When our sprayer moves sideways, four corner wheels steady it. Each hangs in a fork on a 30 mm cross shaft that turns 90 degrees to bring the wheel down. Please design the fork, 160 a year.

Datum is the shaft's axis. The wheel's centre lies 96 mm out along the crank and 12 mm off the crank's line. The wheel is 100 across and 30 wide, with a hub 39.5 long on an M10 bolt that lies square to both crank and shaft. Two side plates will be welded over the fork's edges, from the shaft out to 46 mm; they carry the torque. Along the shaft there is room for 55 mm between these plates.

If somebody shoves the machine, one wheel can take 1,150 N along the crank. Turning on the spot adds 580 N along the bolt.

A wheel held on both sides wants a U. Flat bar 50 × 4 in S235 gives it with two bends and no weld of its own, then a 10.5 mm hole through both legs. The inside width is 40 mm, a quarter of a millimetre clear on each side of the hub. The web's outer face touches the shaft at 15 mm, and the legs end 16 mm past the bolt.

The whole U is shifted 12 mm to put the wheel off the crank's line. The load along the crank barely matters: 1,150 N on two legs, each 158 mm² at its hole, is 4 MPa. The side drag governs. Each leg takes 290 N over the 50 mm beyond the side plates, 14.5 N m on 133 mm³, or 109 MPa. The drag acts at the floor, 50 mm past the bolt, so it also tips the wheel: 29 N m, which the legs, 44 mm apart between their middles, take as 660 N of pull and push. With the load along the crank that adds 6 MPa, and 115 MPa is half of S235's yield strength. The fork is zinc plated after it is welded to its shaft.

CAD program (FreeCAD, mm):

```python
"""Lift fork."""

import FreeCAD as App
import Part
from FreeCAD import Vector

THIN_PLATE_T = 4
LIFT_SHAFT_D = 30
PIVOT_CRANK = 100
TILT_GAP = 4
OVER_CENTRE = 12
FORK_H = 48
FORK_W = 50
FORK_NOSE = 16
LIFT_CRANK = PIVOT_CRANK - TILT_GAP
CLEAR = {3: 3.4, 4: 4.5, 4.2: 4.5, 4.8: 5.2, 5: 5.5, 6: 6.6, 8: 9, 10: 10.5, 12: 13.5}


def rounded_block(y0, y1, z0, z1, r):
    """A block as wide as the fork, with its two edges at y0 rounded."""
    block = Part.makeBox(FORK_W, y1 - y0, z1 - z0, Vector(-FORK_W / 2, y0, z0))
    edges = [e for e in block.Edges
             if abs(e.CenterOfMass.x) < 0.01 and abs(e.CenterOfMass.y - y0) < 0.01]
    return block.makeFillet(r, edges)


def fork(t, crank):
    """About the shaft's axis. The wheel stands off the crank's line and passes over centre, so that a load along the crank barely turns the shaft."""
    web, half, tip = LIFT_SHAFT_D / 2, FORK_H / 2, crank + FORK_NOSE
    bottom, top = -half - OVER_CENTRE, half - OVER_CENTRE

    # A bent sheet with an inside radius of one thickness
    outside = rounded_block(web, tip, bottom, top, 2 * t)
    inside = rounded_block(web + t, tip, bottom + t, top - t, t)
    hole = Part.makeCylinder(CLEAR[10] / 2, FORK_H, Vector(0, crank, bottom))
    return outside.cut(inside).cut(hole).removeSplitter()


result = fork(THIN_PLATE_T, LIFT_CRANK)
Part.show(result)
```
